- The fixed half of a robot elbow's end stop. Soft slugs in the turning elbow strike it at either end of travel.
- Datum: the elbow axis and the top of the reducer's flange.
- The flange is 115 mm across. Above it stands a round body 90 mm across. M4 screws hold the flange on a 102 mm circle, one every 30° from 0°; longer ones may be used here.
- The elbow's flat floor passes 9.5 mm above the flange. In it runs a groove 8 mm deep, from radius 44.5 to 58.5 mm.
- The slugs lie in that groove at radius 51.5 mm, and are reckoned with a striking part that spans 16° about the 15° line.
- Drive and weight press with 4 kN. A runaway peaks at 17 kN and may not bend the piece.
- 300 off each year.

Only the part in the groove can meet the slugs, so I need a low foot on the flange with a tooth on it. Both are milled from one piece of S355 and blackened.

The foot covers radius 45.5 to 57.5 mm over 104°, which reaches four of the flange's screws. It is 8 mm thick. Each M4 head sinks into a 4 mm counterbore, flush under the moving floor, which clears it by 1.5 mm.

The tooth rises to 16 mm, 1.5 mm short of the groove's floor, with 1 mm free at each side. It stands at 15°, between two screws. At its root it is 12 mm by about 14.4 mm. With 17 kN acting 4.8 mm up, the stress is 81,000 / 414 = 195 MPa, well under 355.

In such a crash the foot may slip onto its screws. Four M4 of class 12.9 then carry about 4.3 kN each in shear, so they should be checked afterwards.

CAD program (CadQuery, mm):

```python
"""J3 stop."""

import math
import cadquery as cq

CLEARANCE = {4: 4.5}


def polar(r, angle):
    return r * math.cos(math.radians(angle)), r * math.sin(math.radians(angle))


def sector(inner, outer, middle, half):
    """The part of a ring that lies so many degrees to each side of an angle."""
    start, end = middle - half, middle + half
    return (
        cq.Workplane("XY")
        .moveTo(*polar(outer, start))
        .threePointArc(polar(outer, middle), polar(outer, end))
        .lineTo(*polar(inner, end))
        .threePointArc(polar(inner, middle), polar(inner, start))
        .close()
    )


STOP_ANGLE = 15
PCD, SCREW = 102, 4
DOG_FOOT, DOG_TOOTH, DOG_THICK, DOG_GRIP, DOG_HIGH = (45.5, 57.5, STOP_ANGLE, 52), 8, 8, 4, 16

dog = (
    sector(*DOG_FOOT).extrude(DOG_THICK)
    .union(sector(*DOG_FOOT[:3], DOG_TOOTH).extrude(DOG_HIGH))
    .copyWorkplane(cq.Workplane("XY", origin=(0, 0, DOG_THICK)))
    .polarArray(PCD / 2, -30, 90, 4)
    .cboreHole(CLEARANCE[SCREW], 8, DOG_THICK - DOG_GRIP)
)

result = dog
```
